Each of a model truck's two infrared receivers needs a floor that carries its circuit board and holds it to the deck. Take the deck's surface under the sensor window's centre as zero, x across and y toward the plugs. Two 5 mm friction pins with snap lips stand up from the deck at x ±16, y -19, made for a hole 7.8 mm deep. Each has a collar at its foot, 5.7 mm across and 0.8 high, and its lips, 5.5 mm across, catch from 7.2 mm up. The board, 30 x 30 x 1.6 mm, has its underside at height 9 and screw holes at x ±12.5, y -1.25. Its plugs sit at y 22 and are pushed down with about 20 N. A hood with an opening of 32 x 35.5 mm, centred at y 9.75, comes over it from height 1.5; its screw bosses end on the board. The screws are 2.2 x 9.5 mm, with heads of 4.2.

Two screws from below can hold everything at once: they pass through this floor and the board into the hood. Their posts rise to height 9 and are counterbored from underneath to height 7. That leaves a 2 mm seat for the head and 5.9 mm of thread in the hood.

The screws lie at one edge of the board and the plugs at the other, so two slim posts at y 17.5 take the push of the plugs.

The deck pins stand outside the hood. The 1.5 mm floor therefore runs out in a tongue 41 mm wide, with two round feet 7.8 mm high, the depth that the pins are made for. A counterbore 0.8 mm deep at each end takes the collar below and the lips above, which catch over its floor at 7 mm.

A rim 2.8 mm high and 1.2 thick fits inside the hood with 0.2 mm of play all round, and keeps it in place while the screws go in.

The part is sintered in PA12. All its hollows are open, so the powder pours out when it is turned over. That needs no mould for the two pieces.

The part in build123d (millimetres):

```python
"""Receiver base."""

from functools import cache
from build123d import *

U = 8  # pitch of holes and studs
THICK = 7.8
HOLE, COUNTERBORE, COUNTERBORE_DEPTH = 4.9, 6, 0.8  # for a deck pin, its collar and its lips
BAR = 3.2
RECEIVER_Y = 61
WALL = 1.5
RECEIVER_HALF = 17.5
RECEIVER_BACK = -9.5
RECEIVER_FRONT = 29
RECEIVER_BOARD_Y = 11.25
RECEIVER_BOARD_Z = 9
BOARD_SCREWS = ((-12.5, -12.5), (12.5, -12.5))
SCREW_HEAD = 4.2
SCREW_HOLE = 2.5
RECEIVER_SOCKETS = ((-10, 11), (0, 11), (10, 11))


@cache
def pin_hole():
    """A deck pin's hole along Z, with a counterbore at each end."""
    seat = THICK / 2 - COUNTERBORE_DEPTH
    half = [(HOLE / 2, seat), (COUNTERBORE / 2, seat), (COUNTERBORE / 2, THICK / 2), (0, THICK / 2)]
    with BuildPart() as hole:
        with BuildSketch(Plane.XZ):
            Polygon(*[(r, -z) for r, z in half[::-1]], *half, align=None)
        revolve(axis=Axis.Z)
    return hole.part


RECEIVER_MID, RECEIVER_DEEP = (RECEIVER_FRONT + RECEIVER_BACK) / 2, RECEIVER_FRONT - RECEIVER_BACK
RECEIVER_FEET = [(x, RECEIVER_Y - 10 * U) for x in (-2 * U, 2 * U)]
RECEIVER_SCREWS = [(x, RECEIVER_BOARD_Y + y) for x, y in BOARD_SCREWS]
RECEIVER_RESTS = [(x, RECEIVER_BOARD_Y + RECEIVER_SOCKETS[0][1] - 4.7) for x in (-4, 4)]
LIP_HIGH, LIP_PLAY, SCREW_SEAT = 2.8, 0.4, RECEIVER_BOARD_Z - 2


def boss(diameter, high, foot=0):
    """A round post along Z."""
    with BuildPart() as part:
        with BuildSketch(Plane.XY.offset(foot)):
            Circle(diameter / 2)
        extrude(amount=high - foot)
    return part.part


inside = (2 * (RECEIVER_HALF - WALL) - LIP_PLAY, RECEIVER_DEEP - 2 * WALL - LIP_PLAY)
with BuildPart() as base:
    with BuildSketch():
        with Locations((0, RECEIVER_MID)):
            Rectangle(2 * RECEIVER_HALF, RECEIVER_DEEP)
        with Locations((0, RECEIVER_FEET[0][1] + 2)):
            Rectangle(5 * U + 1, 2 * U)
    extrude(amount=WALL)
    with BuildSketch(Plane.XY.offset(WALL)):
        with Locations((0, RECEIVER_MID)):
            Rectangle(*inside)
            Rectangle(inside[0] - 2.4, inside[1] - 2.4, mode=Mode.SUBTRACT)
    extrude(amount=LIP_HIGH)
    with Locations(*RECEIVER_FEET):
        add(boss(U, THICK, 1))
        with Locations((0, 0, THICK / 2)):
            add(pin_hole(), mode=Mode.SUBTRACT)
    with Locations(*RECEIVER_SCREWS):
        add(boss(SCREW_HEAD + 2.5, RECEIVER_BOARD_Z, 1))
        add(boss(SCREW_HEAD + 0.4, SCREW_SEAT), mode=Mode.SUBTRACT)
        Cylinder(SCREW_HOLE / 2, 2 * RECEIVER_BOARD_Z, mode=Mode.SUBTRACT)
    with Locations(*RECEIVER_RESTS):
        add(boss(BAR, RECEIVER_BOARD_Z, 1))

result = base.part
```
